- Main beam of a frame that holds two floodlights, each of up to 12.5 kg, on one central stem.
- Datum: middle of the beam, underside.
- End uprights close its two ends, with their facing sides 932 mm apart. Each has an 8 mm drain hole centred 7 mm up, through which rain runs into the beam.
- Two inner uprights of 25 mm square tube, open below, stand on top at 61.5 mm to each side. Rain runs down them too.
- Stem: a 60.3 mm tube, welded behind the beam in a notch 50 mm high. Its axis is 32.5 mm behind the beam's centre plane.
- A cord clip is held under the beam, 210 mm left of the middle, by a 4.8 mm tapping screw.
- Load: each lamp acts 270 mm from the middle, with 370 N over a bump.
- 2,000 a year.

Rain enters from four uprights, so this beam is also the gutter. It is 6061-T6 tube, 25 mm wide, 50 mm high, 3 mm wall, sawn to 932 mm. At each inner upright an 8 mm hole goes through both top and bottom walls: water from above drops straight through, and water from the ends leaves by the same lower hole.

Those holes are the weakest section. There 370 N x 208.5 mm = 77 N m, and with the holes taken off the modulus is about 3,830 mm³, so the stress is 20 MPa. A 25 mm square tube would see 64 MPa and have a sixth of the stiffness.

A 3.8 mm pilot hole takes the clip's screw, and a 3 mm vent sits near one end. All are drilled in a jig before welding.

CAD program (FreeCAD, mm):

```python
"""Crossbar, along z from the centre of its left end, underside toward -y. The brief's datum is at (0, -25, 466)."""

import FreeCAD as App
import Part
from FreeCAD import Vector

TUBE, TUBE_WALL, TUBE_R = 25, 3, 2.5
VENT_D, VENT_AT = 3, 40  # vents of closed tubes
DRAIN_D = 8
BAR_H = 50
LAMP_X = 270
CLIP_X = -210
CLIP_PILOT = 3.8
WASHER_T = 2
LAMP_W = 384
PAD_H = 2
PAD_X = LAMP_W / 2 + PAD_H
FORK = PAD_X + WASHER_T + TUBE / 2
BAR_L = 2 * (LAMP_X + FORK) - TUBE
SIDES = (-1, 1)
BAR_DRAINS = [BAR_L / 2 + s * (LAMP_X - FORK) for s in SIDES]


def vented_tube(length, height=TUBE):
    """Along z, with a vent in the wall toward -y."""
    bore_w, bore_h = TUBE - 2 * TUBE_WALL, height - 2 * TUBE_WALL
    bore = Part.makeBox(bore_w, bore_h, length, Vector(-bore_w / 2, -bore_h / 2, 0))
    vent = Part.makeCylinder(VENT_D / 2, height, Vector(0, 0, VENT_AT), Vector(0, -1, 0))
    tube = Part.makeBox(TUBE, height, length, Vector(-TUBE / 2, -height / 2, 0))
    corners = [e for e in tube.Edges if abs(e.tangentAt(e.FirstParameter).z) > 0.9]
    return tube.makeFillet(TUBE_R, corners).cut(bore).cut(vent)


clip_pilot = Part.makeCylinder(
    CLIP_PILOT / 2, BAR_H, Vector(0, 0, BAR_L / 2 + CLIP_X), Vector(0, -1, 0)
)

# drains under the inner uprights
drains = [
    Part.makeCylinder(DRAIN_D / 2, 2 * BAR_H, Vector(0, BAR_H, at), Vector(0, -1, 0))
    for at in BAR_DRAINS
]

result = vented_tube(BAR_L, BAR_H).cut(clip_pilot).cut(drains)
Part.show(result)
```
